Inside a small servo motor, this part carries the rear bearing, closes the motor tube and bears the position encoder and its cover. Take the tube's rear end as datum: the tube has a 35.5 H7 bore; a 6 x 17 x 6 bearing starts 3 mm behind and must float, with 0.9 mm behind it for a spring washer; its 6 mm shaft runs on to the encoder; a 30 mm encoder base rests 12.5 mm behind, on M2 screws at radius 12.8 mm (10°, 100°, 170°, 270°) and a 1.85 mm dowel at radius 9.8 mm (55°). The cover has a 34 H8 bore and stands 12 mm behind the datum; M2.5 screws at (16, 16) and (-16, -16) reach 6.4 mm in from the front, and the cover's own reach forward to 7.4 mm on the same axes. The bearing takes about 50 N, a third of it turning eight times a revolution; water must stay out, parts reach 90 °C, and 60,000 are made yearly.

Four fits on one axis and a yearly 60,000 suit a die casting in A380, turned from both sides, drilled and tapped.

A drum carries a spigot at each end, 35.49 mm for the tube and 33.99 mm for the cover, each with a groove for a 1 mm O-ring. Two ears, 5 mm wide and 12 mm long, reach out to the screws. One M2.5 thread runs through each ear and serves both screws, whose tips stay 1 mm apart. The cover stands on the ears' rear faces.

The turning load would make a floating ring creep. The H6 seat therefore has a groove 0.8 mm deep round the bearing's middle, for an O-ring that grips the ring yet lets it slide.

The web behind the bearing is 2.6 mm thick, too thin for the M2 threads of 4.5 mm. Four ribs, 4.6 mm wide, give them depth while the rest is cored out. A 30 mm register centres the encoder.

The part in build123d (millimetres):

```python
"""Rear shield. A drum with a spigot into the housing and one into the cover; its ears take tie and cover screws.

z = 0 at the rear end of the housing, which is the motor's tube, and z points to the motor's front; places and angles
are as seen from the front.
"""

import math
from build123d import *

FRAME = 40
BODY_LENGTH = 100.6
COVER_LENGTH = 34
SEAM = COVER_LENGTH - BODY_LENGTH  # the joint between housing and cover, along the motor from its mounting face; z = 0 here
CORNER_R = 4
TIE_AT = FRAME / 2 - CORNER_R
TIE_PLACES = [(TIE_AT, TIE_AT), (-TIE_AT, -TIE_AT)]
LEAD_IN = 0.3
M2 = 2
M25 = 2.5
PITCH = {2: 0.4, 2.5: 0.45, 3: 0.5}
GROOVE_WIDTH = 1.4
GROOVE_DEPTH = 0.8
SPIGOT_PLAY = 0.01  # with h6 on the spigot and H7 in the bore, the fit is H7/g6
CAST_R = 0.8
REAR_BEARING, REAR_BEARING_AT = (6, 17, 6), SEAM - 3
WAVE_GAP = 0.9
STATOR_D = 36
REAR_BORE = 35.5
REAR_SPIGOT_LENGTH, REAR_GROOVE = 5, 3
DRUM_D, DRUM_DRAFT = 35.2, 1.4
EAR_WIDTH, EAR_LENGTH = 5, 12
COVER_SEAT_D, COVER_GROOVE, DRUM_END = 34, -13.2, -16
WEB_FRONT = REAR_BEARING_AT - SEAM - REAR_BEARING[2] - WAVE_GAP
WEB_BACK = WEB_FRONT - 2.6
BEARING_GROOVE = REAR_BEARING_AT - SEAM - (REAR_BEARING[2] - GROOVE_WIDTH) / 2  # round the middle of the bearing
WEB_HOLE_D, BOSS_D, BOSS_TOP = 8, 21.4, -2
DRUM_BORE, POCKET_DRAFT, RIB = 29.8, 3, 4.6
ENCODER_D = 30
ENCODER_SCREW_R, ENCODER_SCREW_ANGLES, BASE_SCREW_ANGLES = 12.8, (10, 170), (100, 270)
DOWEL, DOWEL_HOLE_D, DOWEL_HOLE_DEPTH = (9.8, 55), 2, 1.5  # radius and angle of the hole that clocks the encoder's base
ENCODER_THREAD_DEPTH, ENCODER_HOLE_DEPTH = 4.5, 6


def polar(radius, angle):
    return radius * math.cos(math.radians(angle)), radius * math.sin(math.radians(angle))


def lean(depth, angle):
    return depth * math.tan(math.radians(angle))


def half_section(*points):
    """The section of a round piece, as (radius, z), to be revolved about Z."""
    with BuildSketch(Plane.XZ) as section:
        Polygon(*points, align=None)
    return section.sketch


def oring_groove(radius, z, inside=False):
    """Corners of an O-ring's groove in a spigot, or inside a bore, from z downward."""
    floor = radius + GROOVE_DEPTH if inside else radius - GROOVE_DEPTH
    return [(radius, z), (floor, z), (floor, z - GROOVE_WIDTH), (radius, z - GROOVE_WIDTH)]


def ears(width, z=0):
    """A bar with round ends from one tie screw to the other."""
    with BuildSketch(Plane.XY.offset(z)) as bar:
        SlotCenterToCenter(math.dist(*TIE_PLACES), width, rotation=45)
    return bar.sketch


FRONT_SPIGOT_R, REAR_SPIGOT_R, COVER_SPIGOT_R = ((bore - SPIGOT_PLAY) / 2 for bore in (STATOR_D, REAR_BORE, COVER_SEAT_D))
ENCODER_SCREW_PLACES = [polar(ENCODER_SCREW_R, a) for a in ENCODER_SCREW_ANGLES]
BASE_SCREW_PLACES = [polar(ENCODER_SCREW_R, a) for a in BASE_SCREW_ANGLES]


def spokes(radius, angles, rear=False):
    """Places on a circle, each with its x pointing outward; rear is for a piece whose z points to the rear."""
    return [Location(polar(radius, a), a) for a in (180 - a if rear else a for a in angles)]


def rear_pocket(extra=0):
    """The cored room round the bearing's boss, less the four ribs that take the encoder's screws."""
    mouth, depth = REAR_SPIGOT_LENGTH + extra, BOSS_TOP - WEB_FRONT
    with BuildPart() as pocket:
        revolve(half_section(
            (0, mouth), (DRUM_BORE / 2 + lean(extra, POCKET_DRAFT), mouth),
            (DRUM_BORE / 2 - lean(REAR_SPIGOT_LENGTH - WEB_FRONT, POCKET_DRAFT), WEB_FRONT),
            (BOSS_D / 2 + lean(depth, POCKET_DRAFT), WEB_FRONT), (BOSS_D / 2, BOSS_TOP), (0, BOSS_TOP)), Axis.Z)
        with BuildSketch(Plane.XY.offset(BOSS_TOP)):
            with Locations(*spokes(ENCODER_SCREW_R, ENCODER_SCREW_ANGLES + BASE_SCREW_ANGLES)):
                Rectangle(2 * RIB, RIB)
        extrude(amount=-depth, taper=-POCKET_DRAFT, mode=Mode.SUBTRACT)
        fillet(pocket.edges().group_by(Axis.Z)[0], CAST_R)
    return pocket.part


def blind_thread(diameter, thread_depth, hole_depth):
    """What tap and drill take out, from z = 0 downward."""
    core = (diameter - PITCH[diameter]) / 2
    with BuildPart() as hole:
        revolve(half_section((0, 0), (diameter / 2, 0), (diameter / 2, -thread_depth), (core, -thread_depth), (core, -hole_depth),
                             (0, -hole_depth - lean(core, 31))), Axis.Z)
    return hole.part


front, rear, seat = REAR_SPIGOT_R, COVER_SPIGOT_R, REAR_BEARING[1] / 2
screw_hole = blind_thread(M2, ENCODER_THREAD_DEPTH, ENCODER_HOLE_DEPTH)
with BuildPart() as shield:
    revolve(half_section(
        (0, REAR_SPIGOT_LENGTH), (front - LEAD_IN, REAR_SPIGOT_LENGTH), (front, REAR_SPIGOT_LENGTH - LEAD_IN),
        *oring_groove(front, REAR_GROOVE), (front, 0), (DRUM_D / 2, 0), (DRUM_D / 2 - lean(EAR_LENGTH, DRUM_DRAFT), -EAR_LENGTH),
        (rear, -EAR_LENGTH), *oring_groove(rear, COVER_GROOVE), (rear, DRUM_END + LEAD_IN), (rear - LEAD_IN, DRUM_END), (0, DRUM_END)), Axis.Z)
    extrude(-ears(EAR_WIDTH).face(), amount=EAR_LENGTH, taper=DRUM_DRAFT)
    add(rear_pocket(), mode=Mode.SUBTRACT)
    # Bearing seat with its O-ring's groove, way for the shaft, register of the encoder
    revolve(half_section(
        (0, BOSS_TOP), (seat + LEAD_IN, BOSS_TOP), (seat, BOSS_TOP - LEAD_IN), *oring_groove(seat, BEARING_GROOVE, inside=True),
        (seat, WEB_FRONT), (WEB_HOLE_D / 2, WEB_FRONT),
        (WEB_HOLE_D / 2, WEB_BACK), (ENCODER_D / 2, WEB_BACK), (ENCODER_D / 2, DRUM_END + LEAD_IN),
        (ENCODER_D / 2 + LEAD_IN, DRUM_END), (0, DRUM_END)), Axis.Z, mode=Mode.SUBTRACT)
    with Locations(*TIE_PLACES):
        Hole(M25 / 2)
    with Locations(*[Location((x, y, WEB_BACK), (180, 0, 0)) for x, y in ENCODER_SCREW_PLACES + BASE_SCREW_PLACES]):
        add(screw_hole, mode=Mode.SUBTRACT)
    with Locations(Location((*polar(*DOWEL), WEB_BACK), (180, 0, 0))):
        Hole(DOWEL_HOLE_D / 2, DOWEL_HOLE_DEPTH)

result = shield.part
```
